In a self-sealing helium coupling, a sprung brass sleeve slides over a fixed stem. We need the seal in the sleeve's tip. Apart, it seals on the stem; on connection, it must seal on the mating half before either valve opens, to keep air out.

Sizes are diameters, with Z outwards from the sleeve's end face:
- Sleeve: recess 14.6 mm, floor at Z −1.2 with a 10.5 mm hole, brass rim at Z 0.
- Stem: a cone, 10.5 mm at Z −1.2, where it stops on the brass, and 12 mm at Z 0.1; then straight to Z 1.
- Mating half: a flat face from 12.9 mm outwards, which comes to rest on the brass rim. Its valve lies 1 mm behind that face.

The spring closes with 48 N, and gas at 25 bar adds 2.5 × 125 = 310 N. Make 1,000 a year, for helium with traces of compressor oil at 5 to 70 °C.

One ring has to seal on two surfaces, the stem's cone and the mating face. It is nitrile, which stands compressor oil, moulded and vulcanised onto the primed sleeve so that gas can't creep behind it or pull it out.

The ring is 1.5 mm thick in a 1.2 mm recess, so it stands 0.3 mm proud. It therefore touches the mating face 0.3 mm before the stem reaches the other valve. The brass rim then stops the squeeze.

Its hole widens from 10.5 to 11.4 mm, less than the stem's cone does. The squeeze there grows from nothing at the brass to about 0.3 mm at the stem's edge.

The flat face ends at 13.6 mm and overlaps the mating face by (13.6 − 12.9) / 2 = 0.35 mm. That is narrow and has to be tested. The 0.5 mm bevel outside it ends 0.2 mm below the rim, so the mating face can't pinch rubber against the brass.

CAD program (FreeCAD, mm):

```python
"""Sleeve seal. Z runs outwards as in the brief, but the sleeve's end face lies at SLEEVE_TIP, Z 24.9, not at Z 0."""

import FreeCAD as App
import Part
from FreeCAD import Vector

GASKET_DEPTH = 1.9
SEAL_T = 1.5
SQUEEZE = 0.3
STROKE = 6
FEMALE_TIP = 17
SLEEVE_SEAT_D = 10.5
SLEEVE_SEAL_OD, SLEEVE_SEAL_ID = 14.6, 11.4  # its face reaches from under the stem's head to beyond the mate's throat
SLEEVE_SEAL_BEVEL = 0.5  # ends below the sleeve's rim, so that the mating face can't pinch the rubber
SLEEVE_TIP = FEMALE_TIP + GASKET_DEPTH + STROKE
SLEEVE_SEAL_Z = SLEEVE_TIP + SQUEEZE - SEAL_T

base = Vector(0, 0, SLEEVE_SEAL_Z)
seal = Part.makeCylinder(SLEEVE_SEAL_OD / 2, SEAL_T, base)
rim = [e for e in seal.Edges if e.BoundBox.ZMin > SLEEVE_SEAL_Z + SEAL_T / 2]
seal = seal.makeChamfer(SLEEVE_SEAL_BEVEL, rim)
result = seal.cut(Part.makeCone(SLEEVE_SEAT_D / 2, SLEEVE_SEAL_ID / 2, SEAL_T, base))

Part.show(result)
```
